The X-shaped body of a toy quadcopter has to be closed from above, over its circuit board and the leads in its four arms. Heights are from the joint with the lower shell; u runs from the centre out along an arm.
- Outline at the joint: half width 27.6 mm at u 27.6, 19.5 at u 42, 15.9 at u 57, 12.9 at u 77, 11 at u 92.
- At u 93 it meets four pod covers, 10.4 mm high there, which lift off separately.
- The lower shell offers a 3.4 mm round nest at u 40, floor at +5, and a slot 3.6 mm along by 3.2 across at u 86, floor at −0.8. Screws of 1.4 x 6 mm come up through them, heads 0.9 mm below the floors.
- Leads and plugs need 8.5 mm above the joint. Beyond u 54, propellers sweep 20 mm above it.
- Each arm takes 0.55 N of lift at u 127.
- Heat from board and leads must escape.
- The maker can't fill walls under 0.9 mm.

The loads are small and every gram costs flight time, so this is an ABS moulding with 0.9 mm walls. Its stiffness comes from shape: the flanks curve down from a flat top, 18 mm high at the centre, and two ribs 0.9 mm thick and 2.8 mm deep cross each arm at u 47 and u 72.

Eight 3 mm bosses with 1.12 mm pilot holes reach down to the nests. The outer four end 0.8 mm below the joint. With 0.2 mm of play across the slots they centre the shell, while the slots' length takes up shrinkage.

Each arm has four slots in either flank, 1.5 mm wide, for the heat. They open upward, so the mould needs no slides. The end edges lean 1.5 degrees away from the pod covers, so either part lifts off without rubbing.

A pin gate at the middle of the crown feeds all four arms over equal lengths.

The model, in CadQuery:

```python
"""Upper shell."""

import math
import cadquery as cq

ROTOR_SQUARE = 180
ARM = ROTOR_SQUARE / math.sqrt(2)
ARMS = {"front left": 225, "front right": 315, "rear right": 45, "rear left": 135}  # left and right as seen from the front
WALL = 0.9  # thinnest ABS wall that fills
DRAFT = 0.7
POD_R, POD_AHEAD = 14.5, 4
POD_END = ARM + POD_AHEAD
RIM = [(27.6, 27.6), (33, 23.4), (42, 19.5), (57, 15.9), (77, 12.9), (92, 11), (102, 10.2), (110, 11.2), (118, 13.2), (126, 14.3), (POD_END, POD_R)]
CROWN = ((27.6, 18, 15.5, 0.36, 0.5), (42, 17.1, 12.8, 0.44, 0.5), (57, 15.2, 11.5, 0.5, 0.5), (77, 12.5, 10.3, 0.53, 0.52), (93, 10.4, 9.4, 0.55, 0.55), (103, 9.6, 8.7, 0.55, 0.55), (118, 8.8, 10, 0.55, 0.55), (POD_END, 8.4, 10.5, 0.55, 0.55))
SEAM, SEAM_GAP, SEAM_LEAN = 93, 0.15, 1.5  # between upper shell and pod cover
VENT_U, VENT_PITCH, VENTS, VENT_W = 53, 3.3, 4, 1.5
VENT_LONG, VENT_MARGIN = 3.4, 1.1
PILOT = 1.12
BOSS = 3
NEST = 0.8
SHELL_BOSSES = ((40, 5), (86, -NEST))  # u, height of the nest's floor
UPPER_RIBS = (47, 72)
RIB_HIGH = 2.8


def tan(degrees):
    return math.tan(math.radians(degrees))


def on_arms(*shapes):
    return [shape.rotate((0, 0, 0), (0, 0, 1), angle) for angle in ARMS.values() for shape in shapes]


def post(u, d, z0, z1, draft=DRAFT):
    """A round boss or pin of diameter d at z0 that widens toward z1."""
    high = z1 - z0
    return cq.Solid.makeCone(d / 2, d / 2 + high * tan(draft), high, cq.Vector(u, 0, z0), cq.Vector(0, 0, 1))


def row_at(table, u):
    """The row of a table at u, on a smooth curve that is level at both ends."""
    k = min(max(sum(row[0] <= u for row in table) - 1, 0), len(table) - 2)
    step = table[k + 1][0] - table[k][0]
    t, row = (u - table[k][0]) / step, []
    for i in range(1, len(table[0])):
        rates = [(b[i] - a[i]) / (b[0] - a[0]) for a, b in zip(table, table[1:])]
        slopes = [0, *(2 * p * q / (p + q) if p * q > 0 else 0 for p, q in zip(rates, rates[1:])), 0]
        row.append((1 + 2 * t) * (1 - t) ** 2 * table[k][i] + t * (1 - t) ** 2 * step * slopes[k] + t * t * (3 - 2 * t) * table[k + 1][i] + t * t * (t - 1) * step * slopes[k + 1])
    return row


def fair(points, start, end):
    """A fair curve through points, which starts and ends in the given directions."""
    points = [cq.Vector(*p) for p in points]
    run = [0.0]
    for a, b in zip(points, points[1:]):
        run.append(run[-1] + (b - a).Length)
    return cq.Edge.makeSpline(points, [cq.Vector(*start).normalized(), cq.Vector(*end).normalized()], parameters=run, scale=False)


rim_line = fair(RIM, (1, -1), (1, 0))


def half_width(u):
    return min((rim_line.positionAt(k / 200) for k in range(201)), key=lambda p: abs(p.x - u)).y


def flank(table, along, inset):
    """The section square to the rim, from the edge of the flat top down to the shells' joint."""
    edge, way = rim_line.positionAt(along), rim_line.tangentAt(along)
    high, wide, level, upright = row_at(table, edge.x)
    inward = cq.Vector(way.y, -way.x, 0)
    top = edge + inward * wide + cq.Vector(0, 0, high)
    curve = cq.Edge.makeBezier([top, top - inward * (wide * level), edge + inward * (high * upright * tan(2)) + cq.Vector(0, 0, high * upright), edge])
    if not inset:
        return curve
    steps = [k / 6 for k in range(7)]
    ways = [curve.tangentAt(t) for t in steps]
    points = [curve.positionAt(t) + (inward * abs(w.z) + cq.Vector(0, 0, w.dot(inward))) * inset for t, w in zip(steps, ways)]
    points[-1] = edge + inward * inset
    long = sum((b - a).Length for a, b in zip(points, points[1:]))
    return cq.Edge.makeSpline(points, [ways[0] * long, ways[-1] * long], parameters=steps, scale=False)


def closed_section(curve):
    """A flank's section, closed along the shells' joint and up to the edge of the flat top."""
    top, edge = curve.startPoint(), curve.endPoint()
    foot = cq.Vector(top.x, top.y, 0)
    return cq.Wire.assembleEdges([curve, cq.Edge.makeLine(edge, foot), cq.Edge.makeLine(foot, top)])


def hull(table, inset=0.0):
    """The solid X body above the shells' joint: a lofted flank, its mirror image, the flat between them and a flat end, on every arm."""
    sections = [flank(table, k / 24, inset) for k in range(25)]
    half = cq.Solid.makeLoft([closed_section(s) for s in sections])
    side = max(half.Faces(), key=lambda f: f.Area())  # the curved flank is wider than the flats behind it
    ridge = max(side.Edges(), key=lambda e: abs(e.positionAt(0.5).z) + e.Length())
    last = sections[-1]
    other = last.mirror("XZ")
    end = cq.Wire.assembleEdges([
        last,
        cq.Edge.makeLine(last.endPoint(), other.endPoint()),
        other,
        cq.Edge.makeLine(other.startPoint(), last.startPoint()),
    ])
    arm = [side, side.mirror("XZ"), cq.Face.makeRuledSurface(ridge, ridge.mirror("XZ")), cq.Face.makeFromWires(end)]
    x, y, z = sections[0].startPoint().toTuple()
    middle = cq.Wire.makePolygon([cq.Vector(*p) for p in ((x, y, z), (-y, x, z), (-x, -y, z), (y, -x, z))], close=True)
    faces = [*on_arms(*arm), cq.Face.makeFromWires(middle.rotate((0, 0, 0), (0, 0, 1), 45))]
    rim = [e for f in faces for e in f.Edges() if abs(e.positionAt(0.5).z) < 1e-4]
    faces.append(cq.Face.makeFromWires(cq.Wire.combine(rim, 1e-5)[0]))
    return cq.Solid.makeSolid(cq.Shell.makeShell(faces)).fix()


def rib(u):
    """A rib across the arm that widens toward the top."""
    z0 = row_at(CROWN, u)[0] - WALL - RIB_HIGH
    more = 2 * (20 - z0) * tan(0.5)
    return (
        cq.Workplane("XY", origin=(u, 0, z0))
        .rect(WALL, 30)
        .workplane(offset=20 - z0)
        .rect(WALL + more, 30 + more)
        .loft(ruled=True)
        .val()
    )


def vents():
    """Four slots in each flank of an arm."""
    slots = []
    more = 2 * 16 * tan(0.5)
    for u in (VENT_U + k * VENT_PITCH for k in range(VENTS)):
        v = half_width(u) - VENT_MARGIN - VENT_LONG / 2
        for way in (-1, 1):
            slot = (
                cq.Workplane("XY", origin=(u, way * v, 2))
                .slot2D(VENT_LONG, VENT_W, 90)
                .workplane(offset=16)
                .slot2D(VENT_LONG + more, VENT_W + more, 90)
                .loft(ruled=True)
            )
            slots.append(slot.val())
    return slots


def seam_block(beyond=0.0, lean=SEAM_LEAN):
    """All that lies inside the four seams."""
    size = 2 * (SEAM + beyond)
    return cq.Workplane("XY").rect(size, size).extrude(25, taper=lean).rotate((0, 0, 0), (0, 0, 1), 45)


bosses = [post(u, BOSS, seat, 20) for u, seat in SHELL_BOSSES]
ribs = [rib(u) for u in UPPER_RIBS]
room = cq.Workplane(obj=hull(CROWN, WALL)).cut(cq.Compound.makeCompound(on_arms(*bosses, *ribs)))

nests = [post(u, BOSS, seat, 0) for u, seat in SHELL_BOSSES if seat < 0]
pilots = [post(u, PILOT, seat, row_at(CROWN, u)[0] - WALL - 0.3, -0.5) for u, seat in SHELL_BOSSES]
shell = (
    cq.Workplane(obj=hull(CROWN))
    .intersect(seam_block(-SEAM_GAP / 2))
    .cut(room)
    .union(cq.Compound.makeCompound(on_arms(*nests)))
    .cut(cq.Compound.makeCompound(on_arms(*pilots, *vents())))
)

result = shell
```
